Six a year are needed of a fixed deflector that turns about a third of a stream of sprouts off the left edge of a moving belt and lets the rest go on. The belt is 250 mm wide and moves at 0.6 m/s; heights count from its face and widths from its middle. On the right, a steel channel offers a level flange 41 mm high, from 145 to 175 mm out. On the left nothing may be used as a support. Sprouts are up to 45 mm across and lie in one layer. The deflector may take up 550 mm of the belt's length. Dammed sprouts push on it with about 10 N, and it stands in wet crop.

Support on one side only means an arm that crosses above two thirds of the belt and comes down on the last third. One flat plate on edge can do both, so I cut it from 6 mm S235 plate, without a bend.

It is set at 35° to the belt's run and is 549 long, which uses 450 of the belt's length.

- The first 52 stands on the channel's flange and is welded there.
- The arm's underside is 53 above the belt, so 45 mm sprouts pass beneath it.
- From 40 left of the middle the plate drops to 2 above the belt and sweeps the remaining 85, a third of 250. It ends 15 beyond the edge, so that sprouts are led right off.

The arm is 22 high. With 10 N at a lever of 410 the sideways stress is 31 MPa, and the end gives about 3.5. The lower corners are rounded to 8, so they don't cut the crop. The plate is painted after welding, as bare S235 would rust in the wet.

The part in CadQuery (millimetres):

```python
"""Front plough, drawn flat. x runs along it from its right end, which stands 175 right of the belt's middle;
y is the height above the drum's axis, and the belt's face is at y = 59."""

from math import radians, sin
import cadquery as cq

DRUM, DRUM_L, DRUM_GAP = ("tube", 110, 5), 250, 20
INNER = DRUM_L + 2 * DRUM_GAP  # between two cheeks
SIDE = ("channel", 200, 30, 4)
CHEEK = 100
BELT_T = 4
PLOUGH_ANGLE = 35
PLOUGH_T = 6
PLOUGH_TOP = 134
PLOUGHS = {"Front plough": (1380, 40), "Rear plough": (400, -40)}  # where each starts along the machine, which its shape doesn't need, and how far left of the belt's middle it begins to sweep

name = "Front plough"

run = lambda y: round((y + INNER / 2 + SIDE[2]) / sin(radians(PLOUGH_ANGLE)))
foot, nose, end, sole = run(-INNER / 2), run(PLOUGHS[name][1]), run(DRUM_L / 2 + 15), DRUM[1] / 2 + BELT_T + 2

result = (
    cq.Workplane("XY")
    .polyline([
        (0, CHEEK), (foot, CHEEK), (foot + 12, CHEEK + 12), (nose, CHEEK + 12),
        (nose, sole), (end, sole), (end, PLOUGH_TOP), (0, PLOUGH_TOP),
    ])
    .close()
    .extrude(PLOUGH_T)
    # every corner but the three at the foot
    .edges("|Z")
    .filter(lambda e: e.Center().x > foot + 20 or e.Center().y > CHEEK + 20)
    .fillet(8)
)
```
